- This wall closes the front of a tracked carrier's equipment tub and lets hoses through to the mast.
- Datum: the machine's centre line, and the top of the cross tube on which the wall stands.
- Side walls: inner faces 524 mm either side. Deck underside: 302 mm up.
- Ending against its front face: two 40 × 100 mm chassis tubes at ±300 mm, and four 12 mm lugs at ±378 and ±432 mm, 50 mm high there. All stand on the datum, as does a 3 mm floor sheet between the tubes.
- Passing through: two 16 mm hoses each side, at ±420 mm (220 up) and ±452 mm (240 up). Two more at −100 and −140 mm (75 up), with an 8 mm cable at −120 mm (105 up).
- Hoses must not chafe. Mud and spray come from the front.
- 60 a year.

The wall must fill a 1048 × 302 mm opening and pass six hoses and a cable without cutting them. It is one flat laser-cut plate of 6 mm S235, welded to the tube, side walls, chassis tubes and lugs, then painted with the frame.

Three ports do the work, all 100 mm, so that one size of rubber plug shuts them. The outer two are centred at ±440 mm and 230 mm up. Their lower edges are 180 mm up, well above the 50 mm lugs, and 22 mm of plate remains over them. The third is at −120 mm and 80 mm up, between the chassis tubes, with 30 mm of plate below it.

Grouping the hoses this way needs three plugs instead of seven grommets.

Open grommets wouldn't keep mud and spray out of the tub: the hoses fill only 6 to 7% of the 92 mm opening that each would leave, and some 62 cm² of it would stay open. So each port takes a slit rubber plug, grooved for the 6 mm plate, with a 16 mm hole for each hose and an 8 mm hole for the cable. The slits let it close round the hoses once they are through, and at least 19 mm of rubber keeps each hose off the plate's edge.

The model, in CadQuery:

```python
"""Front plate. Closes the tub toward the mast; hoses and the sensor loom pass through it.

x runs to the machine's right from its centre line, y up from the ground: the top of the cross tube lies at y = 200. z = 0 is the front face.
"""

import cadquery as cq

DECK_Z = 510
FENDER_Y = 524
WALL_T = 6
DECK_T = 8
PIVOT_Z = 250
RAIL_H = 100
RAIL_Z = PIVOT_Z - RAIL_H / 2
HOSE_PORTS = [(-440, 430), (440, 430), (-120, 280)]  # x, y of the ports' centres
PORT_D = 100  # each port takes a slit rubber plug that closes round its hoses

result = (
    cq.Workplane("XY")
    .moveTo(-FENDER_Y, RAIL_Z)
    .lineTo(FENDER_Y, RAIL_Z)
    .lineTo(FENDER_Y, DECK_Z - DECK_T)
    .lineTo(-FENDER_Y, DECK_Z - DECK_T)
    .close()
    .pushPoints(HOSE_PORTS)
    .circle(PORT_D / 2)
    .extrude(WALL_T)
)
```
